- Vertical pivot of a toy's trailing front wheel. It must turn with the wheel's fork and can't be allowed to drop out of the body.
- Datum: top face of the bearing in the body; distances run downward.
- Bearing: plain plastic bore of 1.6 mm, from 0 to 3.75 mm. The pin is put in from above.
- Fork: plastic hub with a 1.19 mm hole, from 3.8 to 5.9 mm. A 0.1 mm lead-in opens the hole to 1.39 mm at its top. It has to be gripped for good, with no glue.
- About 0.2 mm of up-and-down play is wanted, so that the fork never binds.
- Load: up to about 3 N at the wheel, 9.4 mm to the side. Above that the fork rests on the body.
- 200,000 a year.

Three newtons at 9.4 mm bend the pin with 28 N mm. In the 1.2 mm tip that is 166 MPa, too much for a moulded plastic pin and easy for steel. Headed wire is the cheapest way to make it, with no material cut away.

The grip comes from a knurl, whose crests stand 0.05 mm proud. On a full 1.5 mm shank they would measure 1.6 mm and scrape the bearing on the way through. The tip is therefore stepped down to 1.2 mm, and passes easily.

The 1.5 mm shank runs in the bearing with 0.1 mm of play. It is 4.0 mm long, and its shoulder stops on the fork's hub. Over the 3.75 mm bearing that leaves 0.25 mm of up-and-down play: 0.2 mm under the head and 0.05 mm above the hub, about what is wanted.

The shoulder alone can't guard that play. Beside the hole's lead-in it bears on a ring only 0.055 mm wide, or 0.25 mm², and at 45 MPa the plastic gives way under about 11 N. The press must therefore stop by height and not by force: 6.5 mm above the anvil under the hub, where the shoulder just touches.

The head is 2.3 mm across and 0.4 mm high, enough to overlap the bore all round. A small bevel at the tip finds the hole.

CAD program (CadQuery, mm):

```python
"""Swivel pin. Its knurled tip is thin enough to pass the bearing, and the fork grips it; the knurl isn't drawn.

z = 0 is the head's underside, 0.2 mm above the bearing's top face, and z runs toward the tip, which points down in the toy.
SWIVEL_TOP, FORK_TOP and FORK_FOOT are heights above the floor."""

import cadquery as cq

POINT = 0.15
TIP_D = 1.2
SWIVEL_PIN_HEAD = (2.3, 0.4)
SWIVEL_D = 1.5
SWIVEL_TOP = 9.8
SWIVEL_FLOAT = 0.2
FORK_TOP = 6
FORK_FOOT = 3.9


def pin_profile(steps, head=None, point=POINT):
    """Radius and height round a pointed steel pin that stands on z = 0; each step is a diameter and the height at which it ends, and a head (diameter, height) lies below."""
    r, (last, length) = steps[0][0] / 2, steps[-1]
    foot = [(0, -head[1]), (head[0] / 2 - POINT, -head[1]), (head[0] / 2, POINT - head[1]), (head[0] / 2, 0), (r, 0)] if head else [(0, 0), (r - POINT, 0), (r, POINT)]
    shoulders = [(d / 2, end) for (before, end), (after, _) in zip(steps, steps[1:]) for d in (before, after)]
    return [*foot, *shoulders, (last / 2, length - point), (last / 2 - point, length), (0, length)]


SWIVEL_PIN_PROFILE = pin_profile([(d, SWIVEL_TOP + SWIVEL_FLOAT - z) for d, z in ((SWIVEL_D, FORK_TOP), (TIP_D, FORK_FOOT))], SWIVEL_PIN_HEAD)

result = cq.Workplane("XZ").polyline(SWIVEL_PIN_PROFILE).close().revolve(360, (0, 0, 0), (0, 1, 0))
```
